A gas-driven pump head needs a pressure-tight cover over the end of its moving stem, where a magnet reports the stroke to a sensor outside. Taking the mounting face and the stem's axis as datum, the magnet's holder is 10.4 mm over its corners and rises to 7.8 mm, two 8 mm springs at x ±10.7 start 10.5 mm below the face and should be 19 mm long at mid-stroke, and two M3 screws go in at (-20.5, 4.5) and (20.5, -4.5). The sensor has a 4 mm nose, 2.8 mm long, flanked by M2 screws 6.5 mm to each side, and must come within 7 mm of the axis at a height of 3.7 mm; the case wall is 10 mm from the face, gas reaches 0.3 MPa, and 800 covers are made a year.

The magnet must be read through the wall, so the wall has to be non-magnetic and thin. Aluminium 6061, milled from flat bar and anodised, suits both.

The cap is 50 x 19 x 9.5 mm and leaves 0.5 mm to the case. An 11 mm bore, 8.5 deep, clears the magnet's holder by 0.3 mm all round, and by 0.7 mm at the end of its travel. The spring pockets are also 8.5 mm deep, which gives the springs their 19 mm.

The sensor's nose enters the long edge in a 2.9 mm pocket. This leaves 1.1 mm of wall to the bore, and puts the nose 6.7 mm from the axis. No moving seal is needed.

One O-ring surrounds bore and pockets in an oblong groove, since a round one would not fit in 19 mm. The sealed area is about 465 mm², so 0.3 MPa lifts the cap with 140 N, an easy load for two M3 screws. Their heads are sunk.

The part in FreeCAD (millimetres):

```python
"""Guide cap. Seats the bias springs and closes the air side over the magnet, so that no seal slides"""

import math
import FreeCAD as App
import Part
from FreeCAD import Vector

PITCH = {1.6: 0.35, 2: 0.4, 3: 0.5, 4: 0.7, 5: 0.8, 8: 1}
DRILL_POINT = 140
CLEAR_M3 = 3.4
PLAY = 0.05  # a side, of the sensor's nose in its pocket; twice as much is left at its end
CORNER_R = 3
GUIDE_W, GUIDE_H, GUIDE_T, GUIDE_BORE, GUIDE_DEPTH, GUIDE_SEAT = 50, 19, 9.5, 11, 8.5, 5.5
GUIDE_SCREWS = [(-20.5, 4.5), (20.5, -4.5)]
BIAS_X = 10.7
BIAS_POCKET = 8.5
BIAS_SPRINGS = [(-BIAS_X, 0), (BIAS_X, 0)]
HALL_SCREW_X = 6.5
HALL_Z, HALL_NOSE_D, HALL_NOSE = 3.7, 4, 2.8  # its chip lies 7.3 from the axis, level with the middle of the magnet's travel
SEAL_CORD, SEAL_GROOVE_W, SEAL_GROOVE_DEPTH = 1.5, 1.9, 1.15
GUIDE_SEAL = 26
GUIDE_SEAL_W = 14.7
GUIDE_SEAL_RUN = math.pi * (GUIDE_SEAL + SEAL_CORD - GUIDE_SEAL_W) / 2
UP = Vector(0, 0, 1)
DOWN = Vector(0, 0, -1)
NEAR = Vector(0, -1, 0)


def slot(run, width, height):
    """A slot along x, from z = 0 up, with run between the centres of its ends."""
    x, r = run / 2, width / 2
    wire = Part.Wire([
        Part.LineSegment(Vector(-x, -r, 0), Vector(x, -r, 0)).toShape(),
        Part.Arc(Vector(x, -r, 0), Vector(x + r, 0, 0), Vector(x, r, 0)).toShape(),
        Part.LineSegment(Vector(x, r, 0), Vector(-x, r, 0)).toShape(),
        Part.Arc(Vector(-x, r, 0), Vector(-x - r, 0, 0), Vector(-x, -r, 0)).toShape(),
    ])
    return Part.Face(wire).extrude(Vector(0, 0, height))


def drill(points, way, d, depth):
    return [Part.makeCylinder(d / 2, depth, Vector(*at), way) for at in points]


def tapped(points, way, size, length, depth):
    """Blind threads of size over length, their cores drilled to depth and ending in the drill's point."""
    r = (size - PITCH[size]) / 2
    tip = r / math.tan(math.radians(DRILL_POINT / 2))
    holes = []
    for at in points:
        start = Vector(*at)
        thread = Part.makeCylinder(size / 2, length, start, way)
        core = Part.makeCylinder(r, depth, start, way)
        point = Part.makeCone(r, 0, tip, start + way * depth, way)
        holes.append(thread.fuse([core, point]))
    return holes


def guide_cap_holes():
    holes = []
    # guide screws
    seats = [(x, y, GUIDE_T) for x, y in GUIDE_SCREWS]
    holes += drill(seats, DOWN, CLEAR_M3, GUIDE_T)
    holes += drill(seats, DOWN, 6, GUIDE_T - GUIDE_SEAT)
    # bias springs
    holes += drill([(x, y, 0) for x, y in BIAS_SPRINGS], UP, BIAS_POCKET, GUIDE_DEPTH)
    # sensor's nose
    holes += drill([(0, GUIDE_H / 2, HALL_Z)], NEAR, HALL_NOSE_D + 2 * PLAY, HALL_NOSE + 2 * PLAY)
    # sensor screws
    holes += tapped([(x, GUIDE_H / 2, HALL_Z) for x in (-HALL_SCREW_X, HALL_SCREW_X)], NEAR, 2, 3.7, 4.5)
    return holes


part = Part.makeBox(GUIDE_W, GUIDE_H, GUIDE_T, Vector(-GUIDE_W / 2, -GUIDE_H / 2, 0))
corners = [e for e in part.Edges if e.BoundBox.ZLength > GUIDE_T / 2]
part = part.makeFillet(CORNER_R, corners)
part = part.cut(drill([(0, 0, 0)], UP, GUIDE_BORE, GUIDE_DEPTH))
groove = slot(GUIDE_SEAL_RUN, GUIDE_SEAL_W + SEAL_GROOVE_W, SEAL_GROOVE_DEPTH).cut(
    slot(GUIDE_SEAL_RUN, GUIDE_SEAL_W - SEAL_GROOVE_W, SEAL_GROOVE_DEPTH))
part = part.cut(groove)
for hole in guide_cap_holes():
    part = part.cut(hole)

result = part.removeSplitter()
Part.show(result)
```
